This sheet insulates a live 240 V bus bar from the earthed steel back of a load center. It lies flat on the back. Measure x from the centre and z upward from the lower end of the plastic pan above it.

- Bus bar: rests on the sheet, 66 mm wide, from z 60 to 610; its narrower tail then rises off it.
- Pan: polycarbonate, 208 mm wide up to z 605, then 260 mm wide up to z 674. Its ribs stand on the sheet. Sixteen 12 mm bosses pass through to the steel at (±58, 8) and at x ±77 in seven rows, z 97.4 and every 76.2 mm above.
- Neutral bars: outer edges at x ±100, 9 mm above the steel. Above z 72 the pan has openings beneath them; below that it is closed.
- Posts limit the sheet to x ±110. A 62.7 mm conduit hole is centred at (-142, 24).

Bare metal must keep 12.7 mm from the box. Sheet and pan together shut the bus bar in. It must be flame retardant; 10,000 a year.

A flat sheet is enough here, so I cut it on a steel-rule die from 1 mm flame-retardant polycarbonate. That is the pan's own material, so its ribs can be welded to the sheet ultrasonically and the bus bar is shut in.

The neutral bars set the width. Where the pan is open beneath them, the way to the steel leads round the sheet's edge. At 218 mm wide the edge lies 9 mm outside the neutral bar and 8 mm below it: √(9² + 8²) = 12 mm, plus 1 mm down the edge, makes 13 mm. A 208 mm wide sheet would leave only about 10 mm.

Near the foot the pan is closed, so 208 mm will do there. This keeps the sheet 6.6 mm from the conduit hole.

Sixteen 12.2 mm holes fit over the pan's bosses and locate the sheet while it is welded.

The model, in FreeCAD:

```python
"""Rear insulator. Here y runs up the box and the pan's lower end lies at y = 40, so the brief's z is y - 40; z = 0 is the steel back."""

import FreeCAD as App
import Part
from FreeCAD import Vector

PITCH, ROWS, ROW_0 = 25.4, 21, 112  # 1 in plug-in breakers
ROW_Z = [ROW_0 + (k + 0.5) * PITCH for k in range(ROWS)]
SHEET_T = 1
MODULE_Z = ROW_Z[1::3]
BAR_FROM = 91
JOINT = 0.2
PAN_W = 208
PAN_FROM = 40
PAN_TO = 714
INSULATOR_W = 218  # beside the bus the rear insulator stands out past the pan, and keeps the neutral bars' spacing from the box
PAN_BOSS = 12
MODULE_HOLES = [(x, -PITCH / 2) for x in (-77, 77)]
FOOT_SCREWS = [(x, 48) for x in (-58, 58)]

INSULATOR_HOLES, INSULATOR_HOLE = [(x, z + y) for z in MODULE_Z for x, y in MODULE_HOLES] + FOOT_SCREWS, PAN_BOSS + JOINT

sheet = Part.makeBox(PAN_W, BAR_FROM - PAN_FROM, SHEET_T, Vector(-PAN_W / 2, PAN_FROM, 0))  # narrow between the back knockouts
sheet = sheet.fuse(Part.makeBox(INSULATOR_W, PAN_TO - BAR_FROM, SHEET_T, Vector(-INSULATOR_W / 2, BAR_FROM, 0))).removeSplitter()
sheet = sheet.cut([Part.makeCylinder(INSULATOR_HOLE / 2, SHEET_T + 2, Vector(x, y, -1)) for x, y in INSULATOR_HOLES])

result = sheet
Part.show(result)
```
